A spraying drone's electronics are reached through an opening in its flat deck, and this part closes that opening against spray mist. Taking the opening's centre on the deck's top face as datum, the opening is 160 mm (x) by 100 mm (y) with 45 mm corner radii. A 1.5 mm foam gasket, bonded to the part, seals on the deck when squeezed to 1 mm. Two 22 mm wide battery straps cross above at x = ±49, with their undersides 3.5 mm over the deck; elsewhere a tray lies 5 mm over it. Rubber plugs of 14 mm diameter stand in the deck at (101, ±28), and 6 mm spacers at (±112, ±70). The deck can be drilled to suit. Mechanics remove the part with hand tools; 200 are needed a year.

Height decides the thickness. The straps leave 3.5 mm and the squeezed gasket takes 1 mm, so a 2 mm sheet leaves 0.5 mm free. Phenolic laminate is routed to the outline and insulates above the electronics.

The cover overlaps the opening by 14 mm all round, giving 188 x 128 mm with 59 mm corners. That is a land wide enough for the gasket with screws through its middle, and it clears the rubber plugs by almost 4 mm. Eight 3.4 mm holes take M3 screws, no more than 74 mm apart, so that the thin sheet presses the foam along its whole length. They sit on the axes and at the corners, out of the straps' lanes. A 1.65 mm button head ends 4.65 mm above the deck, just under the tray.

CAD program (CadQuery, mm):

```python
"""Hatch cover. Its underside is z = 0, which lies 1 mm above the deck's top face, on the squeezed gasket."""

import math
import cadquery as cq

SIDES = (-1, 1)


def cos(degrees):
    return math.cos(math.radians(degrees))


def corners(x, y):
    return [(i * x, j * y) for i in SIDES for j in SIDES]


CLEAR = {3: 3.4, 4: 4.5, 5: 5.5}
HATCH, HATCH_R, HATCH_LAP = (160, 100), 45, 14
HATCH_COVER_T = 2
HATCH_CORNER = [size / 2 - HATCH_R + (HATCH_R + HATCH_LAP / 2) * cos(45) for size in HATCH]
HATCH_SCREWS = [*corners(*HATCH_CORNER), *[(side * (HATCH[0] + HATCH_LAP) / 2, 0) for side in SIDES], *[(0, side * (HATCH[1] + HATCH_LAP) / 2) for side in SIDES]]
thickness = HATCH_COVER_T

result = (
    cq.Workplane("XY")
    .rect(HATCH[0] + 2 * HATCH_LAP, HATCH[1] + 2 * HATCH_LAP)
    .extrude(thickness)
    .edges("|Z")
    .fillet(HATCH_R + HATCH_LAP)
    .faces(">Z")
    .workplane(origin=(0, 0, thickness))
    .pushPoints(HATCH_SCREWS)
    .hole(CLEAR[3])
)
```
